This housing holds the pivot about which the two halves of a ground robot twist against each other by ±25°. It bolts to the outside of a 12 mm steel bulkhead with a 116 mm bore and eight M10 threads on a 146 mm circle, and reaches through it into the hull. Measured inward from the bulkhead's seat, two 95 mm taper roller bearings lie at 6 to 29 and 126 to 149 mm, wide ends outward, and two 95 mm lip seals at −10 to 0 and 155 to 165 mm. A locknut that needs a spanner begins just beyond 169 mm. A ring encoder's two tether arms are screwed to the inner end at 52.3 mm radius. The joint carries 460 N m of bending, and mud and water must stay out of both bearings and hull. The yearly need is 100.

Both bearings must share one line, so I run a single 94.97 mm bore right through and finish both seats in one pass. Shoulders would block that. Two 98.5 mm grooves for circlips, on the inner side of each cup, take the thrust instead.

At a groove the wall is 7.75 mm under the 114 mm outside. Bending there is 460 N m / 64,400 mm³ = 7 MPa, so 6061-T6 is ample. It turns quickly from thick tube and is anodised against the wet.

The flange is 170 mm across and 14 mm thick, with eight 11 mm holes. Behind it a 115.94 mm spigot centres the housing in the bulkhead. A groove in the spigot holds an O-ring, which closes the hull. The tube ends at 166 mm, past the inner seal and short of the locknut. Two M4 holes in the middle of its end wall take the encoder's arms.

The part in build123d (millimetres):

```python
"""Roll housing. z = 0 is its front face, 14 mm outside the bulkhead's seat; the stations from WALL to REAR_CONE are measured from the robot's steering axis, 58 mm outside that seat."""

import math
from build123d import *

DECK_AXLE = 440
SHEET = 2
DECK_FACE = -368
SPIGOT_D = 116
O_RING_GROOVE = (112.2, 3.3)
WALL = DECK_AXLE + DECK_FACE - SHEET
DECK_BULKHEAD_T, ROLL_FLANGE_T, ROLL_FLANGE_D, ROLL_BOLT_R = 12, 14, 170, 73
ROLL_SEAT = WALL - DECK_BULKHEAD_T
ROLL_FLANGE, ROLL_O_RING, ROLL_TUBE_END, ROLL_TUBE_D = ROLL_SEAT - ROLL_FLANGE_T, ROLL_SEAT + 5, 224, 114
ROLL_BEARING = (60, 95, 23)  # 32012 X
FRONT_CONE, REAR_CONE, CLIP_T = 64, 184, 3
ENCODER_SCREW_R = 52.3
CLEAR = {3: 3.4, 4: 4.5, 5: 5.5, 6: 6.6, 8: 9, 10: 11}
SEAT_TIGHT = 0.03


def sin(degrees):
    return math.sin(math.radians(degrees))


def cos(degrees):
    return math.cos(math.radians(degrees))


def polar(r, degrees):
    return r * cos(degrees), r * sin(degrees)


def ring(r, count, start=0, z=0):
    return [Pos(*polar(r, start + 360 * k / count), z) for k in range(count)]


def outline(points, plane=Plane.XY, radius=0):
    with BuildSketch(plane) as sketch:
        area = sum(a[0] * b[1] - a[1] * b[0] for a, b in zip(points, [*points[1:], points[0]]))
        Polygon(*(points if area > 0 else points[::-1]), align=None)
        if radius:
            fillet(sketch.vertices(), radius)
    return sketch.sketch


def half_section(*points):
    """The half section of a turned piece from (radius, z) corners; a third number chamfers that corner."""
    path = []
    for before, (r, z, *size), after in zip([points[-1], *points], points, [*points[1:], points[0]]):
        here = Vector(r, z)
        path += [tuple(here + (Vector(other[:2]) - here).normalized() * size[0])[:2] for other in (before, after)] if size else [(r, z)]
    return outline(path, Plane.XZ)


def holes(places, d, depth=SHEET + 1):
    with Locations(*places):
        Hole(d / 2, depth)


def post(d, z0, z1, at=(0, 0), mode=Mode.ADD):
    with Locations((*at, (z0 + z1) / 2)):
        Cylinder(d / 2, abs(z1 - z0), mode=mode)


ENCODER_SCREWS = ring(ENCODER_SCREW_R, 2)


def o_ring_groove(z):
    """The corners of the groove in a spigot, upward; z is its middle."""
    (root, width), spigot = O_RING_GROOVE, SPIGOT_D / 2 - 0.03
    return (spigot, z - width / 2), (root / 2, z - width / 2), (root / 2, z + width / 2), (spigot, z + width / 2)


length, seat, tube, groove = ROLL_TUBE_END - ROLL_FLANGE, (ROLL_BEARING[1] - SEAT_TIGHT) / 2, ROLL_TUBE_D / 2, o_ring_groove(ROLL_O_RING - ROLL_FLANGE)
with BuildPart() as part:
    revolve(half_section((seat, 0, 1), (ROLL_FLANGE_D / 2, 0, 1), (ROLL_FLANGE_D / 2, ROLL_FLANGE_T, 0.5), (groove[0][0], ROLL_FLANGE_T), *groove,
                         (groove[0][0], WALL - ROLL_FLANGE), (tube, WALL + 3 - ROLL_FLANGE), (tube, length, 0.5), (seat, length, 1)), Axis.Z)
    for start in (FRONT_CONE + ROLL_BEARING[2] - 0.15, REAR_CONE - CLIP_T):
        post(98.5, start - ROLL_FLANGE, start - ROLL_FLANGE + CLIP_T + 0.15, mode=Mode.SUBTRACT)  # DIN 472 grooves
    holes(ring(ROLL_BOLT_R, 8, 22.5), CLEAR[10], ROLL_FLANGE_T)
    holes([Pos(0, 0, length) * at for at in ENCODER_SCREWS], 4, 10)

result = part.part
```
